A robot's upper arm swings between two cheeks. A reducer carries and locates it on one side; this stub axle carries it on the other. Distances run inward from the cheek's outer face.

- Cheek: 10 mm thick, bore 160 mm, six M6 threads on a 178 mm circle.
- Bearing in the arm: 150 x 176 x 13 mm, its near face at 14 mm. It must be free to shift by 0.5 mm along the axle.
- Through the middle pass the rear of the arm's motor, 90 mm across, and a cable guide that sweeps a circle of 136.4 mm. Neither may touch.
- Load: about 45 kN across the axle when the arm hits its end stop; under 1 kN from weight.
- Swing: 240 degrees.
- 400 needed a year; the axle goes in from outside, after the motor.

Bore and bearing leave little metal: a 138 mm bore clears the cable guide by 0.8 mm all round, and the journal is then 6 mm thick. The bearing shifts on that journal and would wear a softer metal, so I turn it from C45 in two chuckings and drill the flange.

In a stop blow the 45 kN acts 10.5 mm beyond the cheek. That bends the ring with 45,000 x 10.5 / 94,000 = 5 MPa, and the shear is about 2 x 45,000 / 2,714 = 33 MPa, both low for C45.

The spigot is 159.9 mm across, so it slides into the 160 mm bore and takes the load off the six screws. The flange is 192 mm across and 8 mm thick.

The journal is 0.02 mm under 150 mm, a sliding fit. Its 153.5 mm shoulder stops 0.5 mm short of the bearing, so the reducer alone locates the arm.

CAD program (CadQuery, mm):

```python
"""J2 trunnion, the stub axle. z = 0 is the cheek's outer face, and inward is -z."""

import cadquery as cq

LEAD = 0.5  # lead-in chamfer of seats and spigots
SLIP = 0.1  # comes off a hub or trunnion that goes into a cheek
JOURNAL_FIT, END_FLOAT = 0.02, 0.5  # g6: a support bearing floats on its trunnion; the reducer's own bearing locates the link
CLEAR = {3: 3.4, 4: 4.5, 5: 5.5, 6: 6.6, 8: 9, 10: 11, 12: 14}

J2_BEARING_BORE, J2_BEARING_WIDTH = 150, 13
J2_TRUNNION_Y = -86
J2_TRUNNION_D, J2_TRUNNION_BOLTS = 160, (178, 6, 6, 0)


def trunnion(bearing_bore, bearing_width, bore, spigot, reach, flange_d, flange_t, pattern):
    """A hollow stub axle that lies on z = 0; reach is the distance to its bearing."""
    low = -reach - bearing_width
    journal_r = (bearing_bore - JOURNAL_FIT) / 2
    shoulder_r = (bearing_bore + 3.5) / 2
    spigot_r = (spigot - SLIP) / 2
    flange_r = flange_d / 2
    bore_r = bore / 2
    section = [
        (journal_r - LEAD, low),
        (journal_r, low + LEAD),
        (journal_r, END_FLOAT - reach),
        (shoulder_r - LEAD, END_FLOAT - reach),
        (shoulder_r, END_FLOAT - reach + LEAD),
        (shoulder_r, 2 - reach),
        (spigot_r - LEAD, 2 - reach),
        (spigot_r, 2 - reach + LEAD),
        (spigot_r, 0),
        (flange_r - LEAD, 0),
        (flange_r, LEAD),
        (flange_r, flange_t - LEAD),
        (flange_r - LEAD, flange_t),
        (bore_r + LEAD, flange_t),
        (bore_r, flange_t - LEAD),
        (bore_r, low + LEAD),
        (bore_r + LEAD, low),
    ]
    body = cq.Workplane("XZ").polyline(section).close().revolve(360, (0, 0), (0, 1))

    pcd, count, m, start = pattern
    holes = (
        cq.Workplane("XY")
        .polarArray(pcd / 2, start, 360, count)
        .circle(CLEAR[m] / 2)
        .extrude(flange_t + 1)
    )
    return body.cut(holes)


HUB_HALF = 72

result = trunnion(
    J2_BEARING_BORE, J2_BEARING_WIDTH, 138, J2_TRUNNION_D, -J2_TRUNNION_Y - HUB_HALF, 192, 8, J2_TRUNNION_BOLTS
)
```
